A small toy motor drives a reduction gear through this pinion. Distances are in mm from the motor's front face.

1. Shaft: 2.0 diameter, ending at 9, with a flat 0.3 deep over its last 4. The buyer pushes the pinion on at home; it must then hold without glue.
2. Mating wheel: 32 teeth, module 0.5, 20°, profile shift -0.4, centre distance 10.25. Its 2 wide face lies anywhere between 6.4 and 9.1.
3. Ratio 32 : 9.
4. Room: a round well, 6.6 across at 2 from the face and 7.1 at 10, open toward the wheel.
5. Duty: 5,700 rpm in runs of 15 s; 1.13 mN m when stalled.
6. Quantity: 30,000 a year.

Nine teeth on a 2 mm shaft leave little material, and a press fit keeps it stretched. I mould it in acetal, which runs quietly and resists wear.

A profile shift of +0.4 removes most of the undercut and matches the wheel. It leaves 0.84 mm between bore and tooth root. The bore is 1.97 mm, a press of 0.03 mm, and a flat inside it engages the shaft's flat over 3.5 mm, so torque doesn't rely on friction alone.

The end is closed by a 1 mm cap. The plastic enters at its middle and flows evenly outward, so no weld line weakens the stretched ring. The cap also stops the pinion at the right depth.

The teeth are 4.5 mm long and cover the wheel throughout its end play. Behind them a plain hub, 5.9 mm across and 3 mm long, adds grip and still clears the well. Stalled, the teeth carry only 1.13/2.25 = 0.5 N.

The part in FreeCAD (millimetres):

```python
"""Motor pinion. z = 0 is the outside of the cap, 10 from the motor's front face, and z runs toward the motor."""

import math
import FreeCAD as App
import Part
from FreeCAD import Vector

LEAD_IN = 0.3
MODULE, PINION_Z, SHIFT = 0.5, 9, 0.4
THINNING = 0.03  # 0.1 of backlash in each mesh
PIN_D = 2
MOTOR_PINION_W, MOTOR_PINION_L, MOTOR_PINION_CAP, MOTOR_PINION_HUB_D, PINION_PRESS = 4.5, 7.5, 1, 5.9, 0.03
MOTOR_SHAFT_FLAT = 0.3
MOTOR_SHAFT_FLAT_L = 4


def polar(length, angle):
    return Vector(length * math.cos(math.radians(angle)), length * math.sin(math.radians(angle)), 0)


def bore(d, mouth, floor):
    """A cored hole with a lead-in at its mouth."""
    hole = Part.makeCylinder(d / 2, mouth - floor, Vector(0, 0, floor))
    lead_in = Part.makeCone(d / 2, d / 2 + LEAD_IN, LEAD_IN, Vector(0, 0, mouth - LEAD_IN))
    return hole.fuse(lead_in)


def gear_outline(teeth, shift):
    """Involute teeth, 20 degrees, with a tooth on +x."""
    pressure, pitch_r = math.radians(20), MODULE * teeth / 2
    base_r, root_r, tip_r = pitch_r * math.cos(pressure), pitch_r - MODULE * (1.25 - shift), pitch_r + MODULE * (0.95 + shift)
    involute = lambda r: math.tan(math.acos(min(base_r / r, 1))) - math.acos(min(base_r / r, 1))
    at_pitch = (MODULE * (math.pi / 2 + 2 * shift * math.tan(pressure)) - THINNING) / (2 * pitch_r)
    half = lambda r: math.degrees(at_pitch + involute(pitch_r) - involute(r))
    radii = [base_r, (base_r + tip_r) / 2, tip_r]
    edges = []
    for k in range(teeth):
        mid, pitch = 360 * k / teeth, 360 / teeth
        rising = [polar(r, mid - half(r)) for r in radii]
        falling = [polar(r, mid + half(r)) for r in reversed(radii)]
        root_start = polar(root_r, mid - half(base_r))
        root_end = polar(root_r, mid + half(base_r))
        next_root = polar(root_r, mid + pitch - half(base_r))
        edges += [
            Part.LineSegment(root_start, rising[0]).toShape(),
            Part.Arc(*rising).toShape(),
            Part.LineSegment(rising[-1], falling[0]).toShape(),
            Part.Arc(*falling).toShape(),
            Part.LineSegment(falling[-1], root_end).toShape(),
            Part.LineSegment(root_end, next_root).toShape(),
        ]
    return Part.Face(Part.Wire(edges))


pinion = gear_outline(PINION_Z, SHIFT).extrude(Vector(0, 0, MOTOR_PINION_W))
hub = Part.makeCylinder(MOTOR_PINION_HUB_D / 2, MOTOR_PINION_L - MOTOR_PINION_W, Vector(0, 0, MOTOR_PINION_W))
pinion = pinion.fuse(hub)

flat_w = PIN_D - 0.4
flat = Part.makeBox(
    2 * MOTOR_SHAFT_FLAT,
    flat_w,
    MOTOR_PINION_CAP + MOTOR_SHAFT_FLAT_L - 0.5,
    Vector(PIN_D / 2 - MOTOR_SHAFT_FLAT, -flat_w / 2, 0),
)
shaft_hole = bore(PIN_D - PINION_PRESS, MOTOR_PINION_L, MOTOR_PINION_CAP).cut(flat)

result = pinion.cut(shaft_hole).removeSplitter()
Part.show(result)
```
